- Carries a stepper motor's rotor and lets a 10 mm hose through from end to end. Datum: its rear end, z = 0.
- Output: 16 mm clamp hubs need 25 mm beyond z = 103.6.
- Seals with 16 mm lips run at z = 6 to 10 and 99.6 to 103.6.
- Bearings, 17 mm bore, 7 wide, pressed on, start at z = 29.5 and 90.5. The rear one goes on from the rear.
- Encoder hub, 16 mm bore, stops at z = 19.9.
- Rotor cores and a spacer, bore 19.03, fill z = 40.5 to 90.5 and go on from the front. The cores' key is 2.92 wide and reaches in to radius 8.8.
- Between the cores lie ring magnets, 32/19.1 mm, magnetised along the axis; the shaft mustn't short their flux.
- Loads: 75 N sideways at z = 122, 15 N axial, 1.89 N m, 1000 rpm.
- 10,000 a year, at low cost.

The magnets rule out plain steel: a 19/12 mm steel tube would carry 0.27 mWb of the 0.62 mWb that each can give. Austenitic stainless steel wouldn't, but it turns slowly. Free-cutting brass C360 serves both needs.

The bore is 12 mm. At the output, 75 N on a 24 mm lever bends the 16/12 mm section to 6.5 MPa, so the 2 mm wall is ample.

The steps follow the order of assembly. From the front, cores pass the 17.01 mm journal to their 19 mm seat and stop on a 21 mm collar. From the rear, the bearing slips over a 16.9 mm shoulder, is pressed onto its journal and stops on the same collar. That shoulder then stops the encoder hub.

The keyway's floor lies at radius 8.7, outside the journals, so it leaves them whole. All outside diameters are turned in one chucking, and the seals' tracks are polished, because brass is soft. The shaft is 132 mm long.

CAD program (CadQuery, mm):

```python
"""Hollow shaft."""

import cadquery as cq

REAR_STUB = 6
COVER_LENGTH = 20
REAR_BELL_LENGTH = 11.5
SHEET = 0.5  # lamination thickness
STATOR_SHEETS = 108
STACK = STATOR_SHEETS * SHEET
FRONT_BELL_LENGTH = 10.5
FRONT_STUB = 30
Z_COVER = REAR_STUB
Z_REAR_BELL = Z_COVER + COVER_LENGTH
Z_STACK = Z_REAR_BELL + REAR_BELL_LENGTH
Z_FRONT_BELL = Z_STACK + STACK
Z_FLANGE = Z_FRONT_BELL + FRONT_BELL_LENGTH
SHAFT_LENGTH = Z_FLANGE + FRONT_STUB
LEAD_IN, RELIEF = 0.3, 0.3
FRONT_SEAT_DEEP, REAR_SEAT_FLOOR = 7, 3.5
SPIGOT_HIGH = 3.5
CORE_SHEETS = 22
CORE = CORE_SHEETS * SHEET
MAGNET_THICK = 2
ROTOR_LENGTH = 4 * CORE + 2 * MAGNET_THICK
Z_ROTOR = Z_STACK + (STACK - ROTOR_LENGTH) / 2
CORE_SEAT_D = 19
KEYWAY_WIDE = 3
KEYWAY_FLOOR = 8.7
SHAFT_D, SHAFT_BORE, SHAFT_CHAMFER = 16, 12, 0.5
JOURNAL_D, COLLAR_D, SHOULDER_D = 17.01, 21, 16.9  # the rear bearing slips over the encoder hub's shoulder
BEARING_WIDE = 7
WASHER_HIGH = 1
Z_REAR_BEARING = Z_REAR_BELL + REAR_SEAT_FLOOR
Z_COLLAR = Z_REAR_BEARING + BEARING_WIDE
Z_WASHER = Z_FRONT_BELL + FRONT_SEAT_DEEP - WASHER_HIGH
Z_FRONT_BEARING = Z_WASHER - BEARING_WIDE
Z_CORE_SEAT = Z_FRONT_BEARING - 0.7  # its front end
BOARD_THICK = 1.6
DISC_HUB_LONG = 5
HEAD_PRONG = 5
DISC_AIR = 1  # between the encoder's code disc and its read head, with the hub on its shoulder
Z_BOARD = Z_REAR_BELL - SPIGOT_HIGH  # the encoder board's front face
Z_PARTS = Z_BOARD - BOARD_THICK  # the board's rear face, which carries the read head
Z_DISC = Z_PARTS - HEAD_PRONG - DISC_AIR
Z_SHOULDER = Z_DISC + DISC_HUB_LONG


def half_section(points):
    """A closed (radius, z) outline, to be revolved about z."""
    return cq.Workplane("XZ").polyline(points).close()


SHAFT_OUTSIDE = [
    (SHAFT_D - 2 * SHAFT_CHAMFER, 0), (SHAFT_D, SHAFT_CHAMFER),
    (SHAFT_D, Z_SHOULDER - 1), (SHAFT_D - RELIEF, Z_SHOULDER - 0.5), (SHAFT_D - RELIEF, Z_SHOULDER), (SHOULDER_D, Z_SHOULDER),
    (SHOULDER_D, Z_REAR_BEARING - 1), (JOURNAL_D, Z_REAR_BEARING), (JOURNAL_D, Z_COLLAR), (COLLAR_D, Z_COLLAR), (COLLAR_D, Z_ROTOR),
    (CORE_SEAT_D - RELIEF, Z_ROTOR), (CORE_SEAT_D - RELIEF, Z_ROTOR + 0.5), (CORE_SEAT_D, Z_ROTOR + 1),
    (CORE_SEAT_D, Z_CORE_SEAT - LEAD_IN), (CORE_SEAT_D - 2 * LEAD_IN, Z_CORE_SEAT), (JOURNAL_D, Z_CORE_SEAT),
    (JOURNAL_D, Z_FRONT_BEARING + BEARING_WIDE - LEAD_IN), (SHAFT_D, Z_FRONT_BEARING + BEARING_WIDE + 0.6),
    (SHAFT_D, SHAFT_LENGTH - SHAFT_CHAMFER), (SHAFT_D - 2 * SHAFT_CHAMFER, SHAFT_LENGTH),
]

bore = [(SHAFT_BORE + 2 * LEAD_IN, SHAFT_LENGTH), (SHAFT_BORE, SHAFT_LENGTH - LEAD_IN), (SHAFT_BORE, LEAD_IN), (SHAFT_BORE + 2 * LEAD_IN, 0)]
shaft = half_section([(d / 2, z) for d, z in SHAFT_OUTSIDE + bore]).revolve(360, (0, 0, 0), (0, 1, 0))

# keyway for the cores
keyway = (
    cq.Workplane("XY", origin=(KEYWAY_FLOOR, 0, Z_COLLAR - 1))
    .box(3, KEYWAY_WIDE, Z_CORE_SEAT - Z_COLLAR + 2, centered=(False, True, False))
)

result = shaft.cut(keyway)
```
